A cable conduit, 35 mm across, arches past the left side of a welding robot's elbow and swings as the joint moves. This guard stands beside the casting so that the conduit leans on it and does not chafe on the casting's upper edge.

Origin: the forearm axis, on the elbow's flat front face; y left, z up, x forward. Two M4 screws hold the guard on that face, at y = 72, z = −9 and 15. The casting's flank is at y = 85 for about 15 mm behind the face, then draws in to y = 63 at x = −50. The conduit's nearest side normally stays beyond y = 130, and the guard is wanted from the front face back to about x = −50 and up to about z = 70.

Allow for 100 N sideways at the top, from the conduit or a careless hand. Spatter and dust are normal. The yearly need is 300.

The screws are on the front and the conduit is at the side, so the part is an angle: one laser-cut blank with one bend, powder coated.

The short leg lies on the front face with two 4.5 mm holes, 13 mm from the bend line. The long leg runs back 4 mm clear of the casting's flank at the front and 26 mm clear at its rear end, so it can give freely, but the casting does not back it up. It reaches 52 mm behind the front face.

Only its rear part rises to z = 71, as a tongue about 25 mm wide at its root; the front corner above the screws is cut away. With 100 N at the top, 48 mm above that root, the stress is 4,800 N mm / (25 × 4²/6) = 72 MPa, or 74 MPa with the 2% that the rounded edges take off this section. Steel S235 of 4 mm carries that with a factor of three.

The corners that the conduit can meet are rounded by 4 to 8 mm, and the inner bend radius equals the thickness. A leaning conduit would still chafe on the square edges that the laser leaves, so the outline is rounded by 1 mm on both sides of the sheet, while the blank is flat.

The part in FreeCAD (millimetres):

```python
"""Conduit guard.

The short leg lies flat with its front side at z = 0; x points left, y down and z back.
From the brief's datum, the origin here is 4 mm forward, 85 mm to the left and 105 mm down.
"""

import math

import FreeCAD as App
import Part
from FreeCAD import Vector

BEND_R = 4  # inner radius
GUARD_SCREWS = [(72, 96), (72, 120)]
GUARD_BEND_Y = 85
EDGE_R = 1  # a leaning conduit would chafe on square edges

# corners: (u, v, radius)
t = 4
corners = [(0, -128, 0), (-28, -128, 4), (-28, -104, 4), (-20, -85, 4), (0, -85, 0)]
d, spots = 4.5, [(y - GUARD_BEND_Y, -z) for y, z in GUARD_SCREWS]
flange = [(0, -128, 0), (22, -128, 6), (36, -176, 4), (48, -176, 4), (46, -85, 8), (0, -85, 0)]


def arcs(corners):
    """Start, middle and end of each rounded corner of a polygon."""
    points, found = [Vector(u, v, 0) for u, v, r in corners], []
    for k, (p, corner) in enumerate(zip(points, corners)):
        r = corner[2]
        if not r:
            found.append((p, p, p))
            continue
        a = (points[k - 1] - p).normalize()
        b = (points[(k + 1) % len(points)] - p).normalize()
        half = a.getAngle(b) / 2
        middle = (a + b).normalize()
        found.append((p + a * (r / math.tan(half)), p + middle * (r / math.sin(half) - r), p + b * (r / math.tan(half))))
    return found


def outline(corners):
    """The face of a polygon with rounded corners."""
    bends = arcs(corners)
    edges = []
    for (a, middle, b), following in zip(bends, bends[1:] + bends[:1]):
        if (a - b).Length > 1e-6:
            edges.append(Part.Arc(a, middle, b).toShape())
        edges.append(Part.LineSegment(b, following[0]).toShape())
    return Part.Face(Part.Wire(edges))


short_leg = outline(corners).extrude(Vector(0, 0, t))
for u, v in spots:
    short_leg = short_leg.cut(Part.makeCylinder(d / 2, t, Vector(u, v, 0)))

y0, y1 = flange[0][1], flange[-1][1]
bend_axis = Vector(0, 0, t + BEND_R)
section = Part.Face(Part.makePolygon([Vector(0, y0, 0), Vector(0, y1, 0), Vector(0, y1, t), Vector(0, y0, t), Vector(0, y0, 0)]))
bend = section.revolve(bend_axis, Vector(0, -1, 0), 90)

long_leg = outline(flange).extrude(Vector(0, 0, t)).rotated(bend_axis, Vector(0, -1, 0), 90)
long_leg.translate(Vector(0, 0, t + BEND_R))
long_leg.translate(Vector(0, 0, -(t + BEND_R)))

# The flat part of the long leg starts where the bend ends
long_leg_z = t + BEND_R
sheet = short_leg.multiFuse([bend, long_leg]).removeSplitter()

# All but the bend lines; the rounding runs on past the bend and round the short leg
sides = (BEND_R, BEND_R + t)  # of the long leg
edges = [
    e for e in sheet.Edges
    if e.CenterOfMass.z > long_leg_z + 0.01 and any(abs(e.CenterOfMass.x - x) < 1e-3 for x in sides)
]
result = sheet.makeFillet(EDGE_R, edges)
Part.show(result)
```
